A solder wire feeder squeezes the wire between two rollers. This part is the core of the sprung one, on which its working rings are stacked.

Positions along the axis, from the wire's middle plane, forward positive, in mm:

- Axle: shoulder screw of 5 diameter and 14 length, from -9 to 5, with a bronze bush 5 x 8 x 12. The roller must turn freely between lever and screw head.
- Piercing wheel: 0.3 thick, centred on 0, hole 12.1 with a flat 5.45 from the axis. It must turn with this part.
- Rear land ring: from -0.15 to -4.5, bore 12.1, outside 18.
- Brass gear: from -4.5 to -8.5, bore 12, which drives the roller and must hold the stack together.
- In front of the wheel, the wire needs a second land of 18 diameter, out to 4.
- Radial load up to 33 N, 53 rpm, flux fumes.
- 300 a year.

Everything is stacked from behind against one shoulder, so the piercing wheel's place depends on a single turned face, 0.15 mm in front of the wire's plane. The shoulder belongs to an 18 mm rim that is itself the front land; this saves a second ring.

The hub behind it is 12.04 mm in diameter. Wheel and ring slip on with play, while the gear presses on by 0.04 mm and locks them against the shoulder. A flat milled 5.4 mm from the axis drives the wheel, which is too thin to be held by a press fit. Under the flat 1.4 mm of wall remains.

A groove 0.5 mm wide and 0.3 mm deep in the shoulder's face, close around the hub, relieves the corner. Without it, a tool's nose radius of 0.2 mm would hold the wheel, which has only 0.03 mm of play all round, about 0.1 mm off the shoulder.

The bore is 8 H7 (8.000 to 8.015 mm). A stock bronze bush is itself 0.02 to 0.04 mm over 8 mm, so this holds it by a press fit of 0.005 to 0.04 mm. In a bore of 7.98 mm it would be squeezed by 0.04 to 0.06 mm and could bind on the axle. The part is 13.85 mm long on a 14 mm axle shoulder and so has 0.15 mm of end play.

Stainless 303 turns cleanly and withstands flux. Hub and bore are turned in one chucking, so that the blade runs true to the bush within the play of its hole.

CAD program (FreeCAD, mm):

```python
"""Pressure roller. Piercing wheel, ring and gear are stacked on its hub."""

import FreeCAD as App
import Part
from FreeCAD import Vector

HUB_PRESS = 0.04
FEEDER_FLOOR = -49
WIRE_Y = -64
GEAR_MODULE = 1
GEAR_TEETH = 18
GEAR_R = GEAR_MODULE * GEAR_TEETH / 2
ROLLER_HALF = 4
ROLLER_HUB = 12
BLADE_T = 0.3
BLADE_ROOT_D = 2 * GEAR_R
PIVOT_L, AXLE_L, END_PLAY = 6, 14, 0.15  # shoulders of the screws on which lever and pressure roller turn
ROLLER_BUSH_D = 8
HUB_FLAT = 5.4
RELIEF_W, RELIEF_DEPTH = 0.5, 0.3  # groove in the shoulder's face, which keeps the tool's radius off the piercing wheel
PRESSURE_HUB_Z = [WIRE_Y - FEEDER_FLOOR + PIVOT_L + z for z in (0, AXLE_L - END_PLAY)]


def stepped(start, steps):
    """A shaft or bore on z from start, through steps of (diameter, z at which it ends)."""
    cylinders = []
    for d, z in steps:
        cylinders.append(Part.makeCylinder(d / 2, z - start, Vector(0, 0, start)))
        start = z
    return cylinders[0].multiFuse(cylinders[1:]) if len(cylinders) > 1 else cylinders[0]


back, front = PRESSURE_HUB_Z
hub, shoulder = ROLLER_HUB + HUB_PRESS, BLADE_T / 2
part = stepped(shoulder, [(BLADE_ROOT_D, ROLLER_HALF), (ROLLER_HUB, front)])
part = part.cut(stepped(shoulder, [(hub + 2 * RELIEF_W, shoulder + RELIEF_DEPTH)]))
part = part.fuse(stepped(back, [(hub, shoulder + RELIEF_DEPTH)]))  # the hub stands on the groove's floor
part = part.cut(stepped(back, [(ROLLER_BUSH_D, front)]))  # H7, for a stock bush
flat = Part.makeBox(ROLLER_HUB - HUB_FLAT, 2 * ROLLER_HUB, BLADE_T / 2 - back,
                    Vector(HUB_FLAT, -ROLLER_HUB, back))
part = part.cut(flat)  # drives the piercing wheel

result = part.removeSplitter()
Part.show(result)
```
